This is the housing of an optical encoder on the back of a servo motor, at up to 90 °C and 3,000 rpm, and 6,000 are built a year. Measured from its mounting face, it centres in a 40 mm through bore, 4.2 mm long, with M3 screws on a 70 mm circle at 90°, 210° and 320°; two 8 × 16 × 5 mm ball bearings with a 3 mm spacer between them lie from 8 to 21 mm, driven through the middle by a 14 mm coupling. A lamp with a 5.4 mm flange sits at 17 mm, 17.5 mm off the axis at 0°, and shines on a 39 mm disc at 25.5 mm, whose 24 mm hub starts at 23.5 mm; the circuit board rests at 27.9 mm on three M3 points on a 57 mm circle, from 60°. The cover round it is 77 mm inside.

Tower, posts and lamp boss all rise from one plate, which suits a pressure die casting in A380. Spigot, mounting face and bearing bore are then turned in one chucking, so that the disc runs square and true to the motor.

The plate is 76 mm across and 3 mm thick. Its spigot is 39.97 mm and 5 mm long, with a 0.8 mm lead-in so that it finds its bore unseen. The bearing bore is 16.03 mm, which leaves a film for retaining compound, and ends at a 14 mm lip that stops the rear bearing. The tower ends at 23 mm, 0.5 mm short of the hub.

Three posts carry the board, each tied to the tower by a rib. They stand over 5 mm clear of the disc. The lamp's boss grows out of the tower too; its seat is drilled 5.45 mm wide with a flat floor, which sets the beam square to the disc.

The model, in build123d:

```python
"""Encoder body. z = 0 is its mounting face, and z runs toward the disc.

A name that ends in _AT is a depth behind the motor's own mounting face, which lies 185 mm in front of this one.
"""

import math
from functools import cache
from build123d import *

STOCK = 0.5
DRAFT = 1
FLANGE_T = 18
SEAT_H = 1
FRAME_AT, FRAME_L = FLANGE_T + SEAT_H, 153.5
BOLT_CORE = 8.5
REAR_AT = FRAME_AT + FRAME_L
REAR_T = 6.5
BOSS_H = 6
BOSS_AT = REAR_AT + REAR_T + BOSS_H
ENCODER_D, ENCODER_T, ENCODER_PCD = 76, 3, 70
ENCODER_PILOT, ENCODER_PILOT_L, ENCODER_LEAD = 40, 5, 0.8  # the pilot centres the encoder before its tongue meets the coupling
ENCODER_SCREW_ANGLES = (90, 210, 320)  # uneven, so that it fits one way round only and its stored offset to the poles stays true
SPINDLE_BEARING, SPINDLE_BEARING_AT, TOWER_LIP = (8, 16, 5), 193, 2  # 688
SPACER_L = 3
DISC_T = 1
DISC_AT = 210.5
TRACK_R = 17.5
SCANNER_H, SCANNER_GAP = 0.9, 0.5
LAMP_AT = 202
LAMP_H = 5
LAMP_FLANGE = 5.4
BOARD_AT = DISC_AT + DISC_T + SCANNER_GAP + SCANNER_H
POST_PCD = 57
POST_D = 7
POST_ANGLE = 60
SPACER_AT = SPINDLE_BEARING_AT + SPINDLE_BEARING[2]
HUB_AT = SPACER_AT + SPACER_L + SPINDLE_BEARING[2]
BASE = (Align.CENTER, Align.CENTER, Align.MIN)


def polar(radius, angle):
    return radius * math.cos(math.radians(angle)), radius * math.sin(math.radians(angle))


def bolt_circle(diameter, count, first):
    return [polar(diameter / 2, first + k * 360 / count) for k in range(count)]


ENCODER_HOLES = [polar(ENCODER_PCD / 2, angle) for angle in ENCODER_SCREW_ANGLES]
POSTS = bolt_circle(POST_PCD, 3, POST_ANGLE)
TAP_DRILL = {3: 2.5, 4: 3.3, 5: 4.2, 6: 5, 10: BOLT_CORE, 12: 10.2}
M3_THREAD = 7
M3_DRILL = 8


def half_section(points):
    """The section of a round piece from (radius, z) points, to revolve about z; a third number rounds that corner."""
    with BuildSketch(Plane.XZ) as section:
        with BuildLine():
            Polyline(*[point[:2] for point in points], close=True)
        make_face()
        for r, z, radius in (point for point in points if len(point) == 3):
            fillet(section.vertices().sort_by_distance((r, z))[0], radius)
    return section.sketch


def blind_thread(size, thread=M3_THREAD, drilled=M3_DRILL):
    """The room of a blind tapped hole that runs from z = 0 toward -z and ends in the drill's point."""
    core = TAP_DRILL[size] / 2
    with BuildPart() as hole:
        revolve(half_section([(0, 0), (size / 2, 0), (size / 2, -thread), (core, -thread), (core, -drilled), (0, -drilled - 0.6 * core)]), Axis.Z)
    return hole.part


def bore_section(points):
    return half_section([(0, points[0][1]), *points, (0, points[-1][1])])


def turned_away(points, reach, beyond):
    """All that lies outside a turned outline: out to the radius reach, and on to the level beyond."""
    return half_section([(points[0][0], beyond), *points, (reach, points[-1][1]), (reach, beyond)])


TOWER_H, SEAT_Z = HUB_AT + TOWER_LIP - BOSS_AT, HUB_AT - BOSS_AT
POST_H, LAMP_Z, LAMP_BOSS_H = BOARD_AT - BOSS_AT, LAMP_AT - BOSS_AT, LAMP_AT + LAMP_H - 1 - BOSS_AT
ENCODER_MOUTH, LIP_D, LAMP_D, LAMP_BOSS_D, BONDED_SEAT = 19, 14, LAMP_FLANGE + 0.05, 10.5, SPINDLE_BEARING[1] + 0.03
ENCODER_SPIGOT = [(ENCODER_PILOT / 2 - ENCODER_LEAD, -ENCODER_PILOT_L), (ENCODER_PILOT / 2 - 0.015, ENCODER_LEAD - ENCODER_PILOT_L), (ENCODER_PILOT / 2 - 0.015, 0)]
ENCODER_BORE = [(SPINDLE_BEARING[1] / 2 + 0.5, SPINDLE_BEARING_AT - BOSS_AT - 2), (BONDED_SEAT / 2, SPINDLE_BEARING_AT - BOSS_AT - 0.5),
                (BONDED_SEAT / 2, SEAT_Z), (LIP_D / 2 - 0.5, SEAT_Z)]


@cache
def encoder_body_casting():
    seat, mouth, pilot = SPINDLE_BEARING[1] / 2 - STOCK, ENCODER_MOUTH / 2, ENCODER_PILOT / 2 + STOCK
    front, step = -ENCODER_PILOT_L - STOCK, SPINDLE_BEARING_AT - BOSS_AT - 2
    with BuildPart() as casting:
        revolve(half_section([
            (pilot - 3, front), (pilot - 0.15, front), (pilot, -STOCK, 0.8), (ENCODER_D / 2, -STOCK), (ENCODER_D / 2 - 0.15, ENCODER_T), (mouth + 3, ENCODER_T, 1.5),
            (mouth + 2, TOWER_H), (LIP_D / 2 + 0.1, TOWER_H), (LIP_D / 2, SEAT_Z - STOCK), (seat - 0.1, SEAT_Z - STOCK), (seat + 0.3, step), (mouth - 0.3, step),
            (mouth, -STOCK), (pilot - 3.4, -STOCK, 0.8)]), Axis.Z)
        with Locations(*[(x, y, ENCODER_T) for x, y in POSTS]):
            Cone(POST_D / 2 + 0.3, POST_D / 2 - 0.2, POST_H + STOCK - ENCODER_T, align=BASE)
        with BuildSketch(Plane.XY.offset(ENCODER_T)):
            with PolarLocations((mouth + 1 + POST_PCD / 2) / 2, 3, POST_ANGLE):
                Rectangle(POST_PCD / 2 - mouth - 1, 3)
        extrude(amount=SEAT_Z - ENCODER_T - 1, taper=1.5 * DRAFT)
        with BuildSketch(Plane.XY.offset(ENCODER_T)):  # the lamp's boss, which grows out of the tower
            with Locations((TRACK_R, 0)):
                Circle(LAMP_BOSS_D / 2)
                Rectangle(TRACK_R - mouth - 0.5, LAMP_BOSS_D, align=(Align.MAX, Align.CENTER))
        extrude(amount=LAMP_BOSS_H - ENCODER_T, taper=1.5 * DRAFT)
        with BuildSketch(Plane.XY.offset(LAMP_BOSS_H)):  # its well, with a slot for the leads
            with Locations((TRACK_R, 0)):
                Circle(LAMP_D / 2 - 0.3)
                Rectangle(LAMP_BOSS_D, 3.6, align=(Align.MIN, Align.CENTER))
        extrude(amount=ENCODER_T + 1 - LAMP_BOSS_H, taper=1.5 * DRAFT, mode=Mode.SUBTRACT)
    return casting.part


with BuildPart() as body:
    add(encoder_body_casting())
    revolve(turned_away([(0, -ENCODER_PILOT_L), *ENCODER_SPIGOT], ENCODER_D, -2 * ENCODER_PILOT_L), Axis.Z, mode=Mode.SUBTRACT)
    revolve(bore_section(ENCODER_BORE), Axis.Z, mode=Mode.SUBTRACT)
    split(bisect_by=Plane.XY.offset(POST_H), keep=Keep.BOTTOM)
    with Locations(*ENCODER_HOLES):
        Hole(3.4 / 2)
    with Locations(*[(x, y, POST_H) for x, y in POSTS]):
        add(blind_thread(3), mode=Mode.SUBTRACT)
    with Locations((TRACK_R, 0, LAMP_Z)):
        Cylinder(LAMP_D / 2, LAMP_BOSS_H - LAMP_Z, align=BASE, mode=Mode.SUBTRACT)  # its flat floor sets the beam square to the disc

result = body.part
```
